Water has to carry 350 W out of a vacuum pump's aluminium base, without any passage cut into the base itself. The datums are the pump's axis and the base's underside.
- The base has a nickel-plated seat round its foot: an inner wall at radius 112 mm, curving outward at 4 mm radius until the base ends at radius 115 mm, 7.9 mm above the underside. The tube follows it for a half circle and may not hang below the underside.
- Two water sockets stand past the ends of the half circle. Each has an 8.1 mm side hole at radius 116 mm that begins 11 mm beyond the half circle. The socket's own water bore begins 5.6 mm further in.
- The pump's legs reach in to radius 123 mm.
- Water: 1 to 2 L/min, 15 to 25 °C, 3 bar at most.
- Production is 400 a year.

Heat has to cross from the base into the tube, so the tube has the seat's own 4 mm radius and is soldered in with a thin film. It is copper, 8 mm outside with a 1 mm wall, and nickel-plated like the seat.

At 1 L/min the water warms 350 / 69.8 = 5 K. In the 6 mm bore the Reynolds number is about 3,500 at 20 °C, above the laminar limit of 2,300. A 10 mm bore would drop it to about 2,100, and the water would take up heat less well. Pressure asks little: 0.3 x 3 / 1 = 0.9 MPa in the wall.

The tube is bent to a centre radius of 116 mm. That is 14.5 diameters, so it bends without kinking, and its outside stays 3 mm clear of the legs.

Straight ends of 16 mm enter the sockets by 5 mm for brazing. They stop 0.6 mm short of the water bore and leave the flow free.

The model, in OpenSCAD:

```openscad
// Cooling tube. The origin lies on the pump's axis, 4 mm above the base's underside.

$fn = 96;

TUBE_D = 8;
TUBE_WALL = 1;
TUBE_R = 116;
TUBE_LEG = 16;

module tube_section() {
    translate([TUBE_R, 0])
        difference() {
            circle(d = TUBE_D);
            circle(r = TUBE_D / 2 - TUBE_WALL);
        }
}

module leg() {
    rotate([90, 0, -90])
        linear_extrude(height = TUBE_LEG)
            tube_section();
}

module tube() {
    union() {
        leg();
        rotate([0, 0, -90])
            rotate_extrude(angle = 180, $fn = 360)
                tube_section($fn = 96);
        mirror([0, 1, 0])
            leg();
    }
}

tube();
```
